- Stands under each of the four posts of a robot's safety cage and spreads its load on a concrete floor.
- Post: square steel tube, 40 x 40 mm with a 3 mm wall, ending 10 mm above the floor. Datum: its centre.
- Load: about 1 kN, from the cage and part of a conveyor.
- The cage is screwed to the machine higher up, so the floor needs no anchor.
- Higher up, the machine's rear wall stands 2 mm in front of one forward post. Nothing may reach beyond a post's front face.
- Floor gets wet when it is cleaned.
- 600 needed a year.

Without a foot, the tube's thin wall would stand on about 420 mm² of floor, at 1000 / 420 = 2.4 MPa. Sound concrete bears that, but no floor is quite flat: the tube would stand on a corner or two of its rim, and there the concrete can chip. A plate of 100 x 80 mm spreads the load. The post stands 20 mm off the plate's middle, so only 60 of the 80 mm bear, and the pressure peaks at 2 x 1000 / (100 x 60) = 0.33 MPa, at the edge toward the machine.

I use 10 mm S235, which fills the space under the post and welds straight to the tube. Welded all round, it also closes the tube's lower end against wash water. The shape is flat, so the laser cuts it in one pass.

The plate reaches 50 mm to either side of the post's centre. Toward the machine it stops at 20 mm, flush with the tube; toward the rear it reaches 60 mm. This keeps the machine side free and leaves three sides for a fillet weld. On the fourth, the flush seam is welded shut and ground flush, or water would creep into the tube there. The corners have an 8 mm radius, which is kinder to shoes and mops. There are no holes, as the cage is held by the machine.

The part in OpenSCAD (millimetres):

```openscad
// Cage foot.

$fn = 96;

// Extents in x and y, corner radius and thickness
u0 = -50;
u1 = 50;
v0 = -20;
v1 = 60;
r = 8;
thickness = 10;

module rect(u0, u1, v0, v1, r) {
    translate([u0 + r, v0 + r])
        offset(r)
            square([u1 - u0 - 2 * r, v1 - v0 - 2 * r]);
}

linear_extrude(thickness)
    rect(u0, u1, v0, v1, r);
```
